Ten a year are needed of a retainer that keeps a caster ball in its cup when a small robot is lifted, and comes off without tools for cleaning.

All heights are from the ball's centre, which is 5 mm above the floor.

- The ball is steel, 10 mm across, 4 g. The floor's push goes into the cup, not into this part. Allow 10 g on the ball.
- The cup has a flange 13 mm across from 0 to 6.8 mm, with a 0.4 mm chamfer at its lower edge, then a neck 11.5 mm across up to 8.6 mm.
- Floor joints are up to 1 mm high and must pass beneath.
- The robot's front edge is 8 mm ahead of the ball's axis, and its deck is 11 mm above the centre; stay inside both.

The retainer only carries the ball, 0.4 N at 10 g, so light snap arms are enough. I print it in PA12 on its side, so that the arms bend along the layers and not across them.

The mouth is 9.2 mm, smaller than the ball, and a cone above it guides the ball. The lower edge is at -3 mm, which leaves 2 mm above the floor.

The 13.5 mm bore gives 0.25 mm round the flange. Three barbs catch 0.5 mm over its top edge, with ramps above them for the way on. Slits 1 mm wide free an arm at each barb, 0.95 mm thick. Bent 0.5 mm at 7 mm from its root, a flat arm would strain 1.5 x 0.95 x 0.5/7² = 1.5%; the curved one strains somewhat more. The arms are to be lifted gently with a fingernail, since forcing one could break it.

The outside is 15.4 mm across, 0.3 mm behind the robot's front edge.

The model, in build123d:

```python
"""Caster ring. Its cone keeps the ball in. Three barbs on slit arms snap over the cup's flange with about 10 N; a fingernail lifts them for cleaning."""

from build123d import *

BALL_D = 10
BALL_PLAY = 0.4
CUP_D = 13
CUP_TOP = 8.6
RING_D = 15.4
RING_LOW = -3
RING_MOUTH = 9.2
RING_PLAY = 0.25  # round the flange, and under it so that the barbs snap over
FLANGE_H = 6.8
BARB = (0.5, 35)  # how far it catches, degrees of the rim
BARB_LAND = 0.4
BARBS = 3
SLIT = 1  # on each side of a barb's arm


def turned(*profile):
    """A closed half section of (radius, z) points, ready to revolve about z."""
    with BuildSketch(Plane.XZ) as section:
        with BuildLine():
            Polyline(*profile, close=True)
        make_face()
    return section.sketch


outside, bore, room, catch = RING_D / 2, CUP_D / 2 + RING_PLAY, BALL_D / 2 + BALL_PLAY, CUP_D / 2 - BARB[0]
with BuildPart() as barb:
    revolve(turned((catch, FLANGE_H), (bore, FLANGE_H), (bore, CUP_TOP), (catch, FLANGE_H + BARB_LAND)), Axis.Z, BARB[1])
with BuildPart() as ring:
    revolve(turned((RING_MOUTH / 2, RING_LOW), (outside - 1.3, RING_LOW), (outside, RING_LOW + 1.7), (outside, CUP_TOP), (bore, CUP_TOP), (bore, -RING_PLAY),
                   (room, -RING_PLAY), (room - 0.2, -1.2), (RING_MOUTH / 2, RING_LOW + 0.5)), Axis.Z)
    with PolarLocations(0, BARBS):
        add(barb.part)
    with BuildSketch(Plane.XY.offset(-RING_PLAY)):
        for turn, edge in ((0, Align.MAX), (BARB[1], Align.MIN)):
            with PolarLocations(outside - 0.5, BARBS, turn):
                Rectangle(2.6, SLIT, align=(Align.CENTER, edge))
    extrude(amount=CUP_TOP + RING_PLAY, mode=Mode.SUBTRACT)

result = ring.part
```
